A zoom camera looks out of its own underwater housing through this part.

- The opening in the housing's front is 46 mm across. Round it is a flat seat of 60.2 mm diameter, with an O-ring of 50 mm bore and 2 mm cord in its floor.
- The seat will be sunk to the part's thickness, up to 11 mm.
- A clamp ring with a 52 mm bore holds the part from outside.
- Outside pressure is 1.51 MPa at 150 m, for hours at a time; air inside.
- The picture must stay sharp over the whole opening.
- The housing gets knocked on deck. Twelve a year.

The lens looks straight through, so a flat disc is enough. I choose cast acrylic over glass: it takes knocks without shattering and can be turned and polished in-house.

Thickness decides the stress. Taken as a plate resting freely on the rim of the 46 mm opening, it sees 1.26 × 1.51 × (23/10)² = 10 MPa at 10 mm. Acrylic breaks at about 70 MPa in a short test, but creeps under long loads, so the margin is worth having. At 6 mm the stress would be 28 MPa.

The disc is 60 mm across, which leaves 0.1 mm all round in the seat. It covers the O-ring with metal support on both sides of the groove. Both rims have a 0.5 mm chamfer, since sharp acrylic edges chip. Both faces are polished.

The part in OpenSCAD (millimetres):

```openscad
// Window.

$fn = 96;

WINDOW_D = 60;
WINDOW_T = 10;
CHAMFER = 0.5;

module window() {
    r = WINDOW_D / 2;
    rotate_extrude()
        polygon([
            [0, 0],
            [r - CHAMFER, 0],
            [r, CHAMFER],
            [r, WINDOW_T - CHAMFER],
            [r - CHAMFER, WINDOW_T],
            [0, WINDOW_T]
        ]);
}

window();
```
